A tape sensor hangs close to the floor at the lower end of an upright post. This piece joins the two. Origin: post's axis at its lower end, x forward, z up.

- Post: 20 × 20 mm slot profile, with an M5 thread 16 mm deep in its end. The floor is 32 mm below that end.
- Sensor: its rear face is flat, stands at x 14 and rises to z 18. At y ±21, z 12 it has 3.4 mm holes through a 5 mm lip, for 2.9 × 13 tapping screws put in from the front.
- Sensor and cable plug weigh less than 0.2 kg.

The sensor reads magnetic fields, so keep magnetic material to a minimum. It must stay square to the post. 30 a year, used indoors in floor dust.

Non-magnetic, small, and with a socket and ears in different directions: I print it in PA12 powder. The same part milled would need several set-ups, and nylon takes the tapping screws directly.

A square socket, 20.4 mm wide and 24 mm deep, slips over the post and keeps the sensor from twisting. Its walls are 3.8 mm front and rear and 4.8 mm at the sides. One M5 screw through the 4 mm floor draws it onto the post's end.

The front is flush at x 14. Two ears, 10 mm thick, widen it to 54 mm and end level with the sensor's top. Their 2.3 mm pilot holes go right through; the screws bite 8 mm after passing the lip. The underside stays 28 mm above the floor.

The part in CadQuery (millimetres):

```python
"""Sensor foot. A socket for the post's lower end, with two ears for the sensor."""

import cadquery as cq

CLEAR = {3: 3.4, 4: 4.5, 5: 5.5, 6: 6.6, 8: 9}
TAPPING_PILOT = 2.3
MAST = 20
MAST_Z = 32
FOOT, FOOT_EAR_Y, FOOT_FLOOR = (28, 30, 28), 21, 4
SENSOR_Z = 18
SENSOR_LIP = (5, 32)
SENSOR_SCREW_Z = 26


def slab(length, width, radius, low, high, at=((0, 0),)):
    """Blocks with rounded upright corners."""
    return (
        cq.Workplane("XY", origin=(0, 0, low))
        .pushPoints(at)
        .box(length, width, high - low, centered=(True, True, False))
        .edges("|Z")
        .fillet(radius)
    )


SENSOR_SCREWS = [(s * FOOT_EAR_Y, SENSOR_Z + SENSOR_SCREW_Z) for s in (-1, 1)]

length, width, height = FOOT
foot = (
    slab(length, width, 2, -FOOT_FLOOR, height - FOOT_FLOOR)
    .union(slab(10, 2 * FOOT_EAR_Y + 12, 2, -FOOT_FLOOR, SENSOR_Z + SENSOR_LIP[1] - MAST_Z, [(length / 2 - 5, 0)]))
    .cut(slab(MAST + 0.4, MAST + 0.4, 1, 0, height))
    .cut(cq.Workplane("XY", origin=(0, 0, -FOOT_FLOOR)).circle(CLEAR[5] / 2).extrude(FOOT_FLOOR))
    .cut(
        cq.Workplane("YZ", origin=(length / 2, 0, 0))
        .pushPoints([(y, z - MAST_Z) for y, z in SENSOR_SCREWS])
        .circle(TAPPING_PILOT / 2)
        .extrude(22 / 2, both=True)
    )
)

result = foot
```
